Design the floor of a benchtop dispenser's base, 40 a year. Datum: x from mid-width, y from the front face, z from the floor's underside.

- Side frames: inner faces at x ±258.65; M4 screws come inward at y 80, 235, 390, z 12.5.
- Feet: M6 studs at x ±246, y 35 and 435, with pillars above. The machine weighs up to 35 kg.
- Front panel: its flange lies under the floor, M4 at x 0, ±170, y 12; its bend reaches y 3.0. The rear panel, at y 470, mirrors that bend.
- M4 from below: supplies at x -97/53, y 356/406 and x -194, y 212.5/267.5; PC cradle at x -127/47, y 39/139; relay at x 212, y 123/147.
- Driver access to PC screws at x -90/10, y 39/139.
- Boards fill x -115 to 240, y 205 to 305 and leave downward on a tray, M4 at x -97.5/62.5/222.5, y 194/316.

Air for a 60 mm fan enters here. Provide four earth points.

The floor ties the base together, and the supplies, the relay and the PC stand on it, so I want a flat sheet with stiff sides that also conducts to earth. It is 1.52 mm DC01, laser-cut and bent, then powder coated. The four 4 mm holes take pressed M4 earth studs; the coat is masked in these holes and on a 10 mm circle round each on the upper face, so that the earth lugs lie on bare steel.

Two rims, 22 high, stand against the side frames and take their screws. Front and rear edges stay flat and stop 3.5 mm inside the faces, which clears the panels' bends by 0.5.

The sheet holds only two turns of an M4 thread, so the rims, the front flange and the tray screw into clinch nuts. The feet need no stiffening here: each pillar stands directly over its foot and the sheet is only squeezed between them.

The boards' opening is 361 x 106, which leaves 3 mm all round. Eleven slots of 70 x 4 let in air through about 3,000 mm², more than the 2,550 of a 57 mm fan throat. Four 10 mm holes pass a driver to the PC's screws.

The model, in build123d:

```python
"""Floor pan."""

from typing import NamedTuple
from build123d import *

UP = (0, 0, 1)
DOWN = (0, 0, -1)
LEFT = (-1, 0, 0)
RIGHT = (1, 0, 0)
REAR = (0, 1, 0)
SHEET = 1.52
PLATE = 6.35
WIDTH = 530
DEPTH = 470
INSIDE = WIDTH / 2 - PLATE
FOOT_H = 13.5
FEET = [(x, y) for x in (-246, 246) for y in (35, DEPTH - 35)]
FLANGE_HOLE = 12
FLANGE_XS = (-170, 0, 170)
PAN_EDGE, PAN_RIM, PAN_SCREW_Z, PAN_SCREW_YS = 3.5, 22, 26, (80, 235, 390)
PC_X = -40
PC_D = 178
CRADLE_W = 150
CRADLE_FOOT = 20
VESA = 100
SUPPLY_AT, PC_SUPPLY_AT, RELAY_AT = (-22, 381), (-194, 240), (236, 135)
RELAY_FOOT = 34
EARTH_AT = (-170, 385)
FRONT_EARTH_AT = (170, 55)
INLET_EARTH_AT, SUPPLY_EARTH_AT = (-212, 398), (-175, 325)
HATCH_AT, HATCH, HATCH_LAP, HATCH_SCREW = (62.5, 255), (361, 106), 8, 160
CLEARANCE = {2: 2.4, 2.5: 2.9, 3: 3.4, 4: 4.5, 5: 5.5, 6: 6.6}
COUNTERBORE = {2: 4.4, 2.5: 5, 3: 6, 4: 7.5}
CLINCH_HOLE = {3: 4.2, 4: 5.4}


class Holes(NamedTuple):
    """Like holes that start at spots and run one way."""

    spots: list
    along: tuple
    d: float
    depth: float
    through: bool = True
    tap: float = 0
    pitch: float = 0
    thread: float = 0
    ream: bool = False
    sink: float = 0
    seat: float = 0
    seat_depth: float = 0


def clearance(spots, along, size, thick, seat_depth=0):
    return Holes(spots, along, CLEARANCE[size], thick, seat=COUNTERBORE[size] if seat_depth else 0, seat_depth=seat_depth)


def drill(table):
    """Cuts a table of holes into the part that is being built."""
    for h in table.values():
        r = (h.tap or h.d) / 2
        rim = [(h.seat / 2, 0), (h.seat / 2, h.seat_depth), (r, h.seat_depth)] if h.seat else [(h.sink / 2, 0), (r, h.sink / 2 - r)] if h.sink else [(r, 0)]
        wall = [(r, h.thread), (h.d / 2, h.thread), (h.d / 2, h.depth)] if h.tap and h.thread < h.depth else [(r, h.depth)]
        point = (0, h.depth + (0 if h.through else 0.3 * h.d))
        tool = Solid.revolve(Face(Wire.make_polygon([(a, 0, b) for a, b in [(0, 0), *rim, *wall, point]])), 360, Axis.Z)
        with Locations(*[Plane(spot, z_dir=h.along) for spot in h.spots]):
            add(tool, mode=Mode.SUBTRACT)


def grid(xs, ys, zs):
    """Every point with one of these x, y and z."""
    xs, ys, zs = (v if isinstance(v, (tuple, list)) else [v] for v in (xs, ys, zs))
    return [(x, y, z) for x in xs for y in ys for z in zs]


def both(half):
    return (-half, half)


def corners(sketch, points):
    """The sketch's vertices that lie nearest to these points."""
    return [sketch.vertices().sort_by_distance((*p, 0))[0] for p in points]


def outline(*points):
    """A polygon of points (x, y) or (x, y, corner radius)."""
    with BuildSketch() as sketch:
        Polygon(*[p[:2] for p in points], align=None)
        for r in sorted({p[2] for p in points if len(p) > 2}):
            fillet(corners(sketch, [p[:2] for p in points if p[2:] == (r,)]), r)
    return sketch.sketch


def bent_section(points, t, r):
    """The section of a bent sheet that lies to the left of a line through the points; r is the inside radius."""
    line = [Vector(p) for p in points]
    left = [Vector(a.Y - b.Y, b.X - a.X).normalized() for a, b in zip(line, line[1:])]
    near, far = [points[0]], [tuple(line[0] + left[0] * t)[:2]]
    for p, m, n in zip(line[1:], left, left[1:]):
        q, radii = p + (m + n) * (t / (1 + m.dot(n))), (r + t, r) if m.cross(n).Z > 0 else (r, r + t)
        near.append((p.X, p.Y, radii[0]))
        far.append((q.X, q.Y, radii[1]))
    return outline(*near, points[-1], tuple(line[-1] + left[-1] * t)[:2], *far[::-1])


SUPPLY_SCREWS, PC_SUPPLY_SCREWS, RELAY_SCREWS = grid(both(75), both(25), 0), grid(0, both(27.5), 0), grid(10 - RELAY_FOOT, both(12), 0)
CRADLE_AT = (PC_X, PC_D / 2)
PC_SCREWS, HATCH_SCREWS = grid(both(VESA / 2), both(VESA / 2), 0), grid((-HATCH_SCREW, 0, HATCH_SCREW), both(HATCH[1] / 2 + HATCH_LAP), 0)  # VESA 100
CRADLE_SCREWS = grid(both(CRADLE_W / 2 + CRADLE_FOOT - 8), both(50), 0)


def shifted(points, by):
    return [(p[0] + by[0], p[1] + by[1], p[2]) for p in points]


FLOOR_PAN_HOLES = {
    "feet": clearance([(*p, 0) for p in FEET], UP, 6, SHEET),
    "flange nuts": Holes(grid(FLANGE_XS, FLANGE_HOLE, SHEET), DOWN, CLINCH_HOLE[4], SHEET),
    "left nuts": Holes(grid(SHEET - INSIDE, PAN_SCREW_YS, PAN_SCREW_Z - FOOT_H), LEFT, CLINCH_HOLE[4], SHEET),
    "right nuts": Holes(grid(INSIDE - SHEET, PAN_SCREW_YS, PAN_SCREW_Z - FOOT_H), RIGHT, CLINCH_HOLE[4], SHEET),
    "cradle": clearance(shifted(CRADLE_SCREWS, CRADLE_AT), UP, 4, SHEET),
    "units": clearance(shifted(SUPPLY_SCREWS, SUPPLY_AT) + shifted(PC_SUPPLY_SCREWS, PC_SUPPLY_AT), UP, 4, SHEET),
    "relay": clearance(shifted(RELAY_SCREWS, RELAY_AT), UP, 4, SHEET),
    "hatch nuts": Holes([(x, y, SHEET) for x, y, _ in shifted(HATCH_SCREWS, HATCH_AT)], DOWN, CLINCH_HOLE[4], SHEET),
    "key to the pc": Holes(shifted(PC_SCREWS, CRADLE_AT), UP, 10, SHEET),
    "earth": Holes([(*p, 0) for p in (INLET_EARTH_AT, EARTH_AT, FRONT_EARTH_AT, SUPPLY_EARTH_AT)], UP, 4, SHEET),
}
holes = FLOOR_PAN_HOLES

with BuildPart() as pan:
    section = bent_section([(-INSIDE, PAN_RIM), (-INSIDE, 0), (INSIDE, 0), (INSIDE, PAN_RIM)], SHEET, SHEET)
    extrude(Plane.XZ.offset(-PAN_EDGE) * section, DEPTH - 2 * PAN_EDGE, dir=REAR)
    with BuildSketch():  # air inlet and the boards' hatch
        with Locations((-195, 105)), GridLocations(0, 9, 1, 11):
            SlotOverall(70, 4)
        with Locations(HATCH_AT):
            RectangleRounded(*HATCH, 3)
    extrude(amount=SHEET, mode=Mode.SUBTRACT)
    drill(holes)

result = pan.part
```
